The aluminium elbow housing of our robot arm has an opening in its top, through which the fitter brings in a motor and belt. Please design what closes it.

Take x forward from the elbow axis and y from mid-width. The opening runs from x = 52.5 to 225.5 and y = ±46. The milled face round it runs from x = -7 to 241 and to y = ±60, and ends in front at a low step. It has M4 threads at x = 16, 112 and 224, y = ±52. Nothing loads the lid but a hand leaning on it. It is in plain sight, in a dry hall, and comes off for service. Quantity: 1,000 a year.

A flat closure with no load but a hand needs no more than sheet. I cut it by laser from 2 mm DC01, with no bends and no tool to pay for. Hands touch it, so it is tumbled to take the edges off, then powder coated to match the housing.

The plate is 238 × 116 mm with 8 mm corners. It covers nearly the whole milled face, stops 1 mm short of the front step and keeps 2 mm inside the face at each side. At the sides it overlaps the opening by 12 mm, which leaves room for the screws at y = ±52, 6 mm from its edge. The six holes are 4.5 mm, so it drops on without fitting.

The model, in FreeCAD:

```python
"""Elbow lid."""

import FreeCAD as App
import Part
from FreeCAD import Vector

CLEARANCE = {3: 3.4, 4: 4.5, 5: 5.5, 6: 6.6, 8: 9, 10: 11}


def grid(us, vs):
    return [(u, v) for u in us for v in vs]


def oblong(u0, u1, v0, v1, r, thickness):
    box = Part.makeBox(u1 - u0, v1 - v0, thickness, Vector(u0, v0, 0))
    corners = [e for e in box.Edges if e.BoundBox.ZLength > thickness / 2]
    return box.makeFillet(r, corners)


thickness = 2

ELBOW_LID = oblong(2, 240, -58, 58, 8, thickness)
ELBOW_LID_BOLTS = grid((16, 112, 224), (-52, 52))

holes = [
    Part.makeCylinder(CLEARANCE[4] / 2, thickness + 2, Vector(u, v, -1))
    for u, v in ELBOW_LID_BOLTS
]
sheet = ELBOW_LID.cut(holes)

result = sheet
Part.show(result)
```
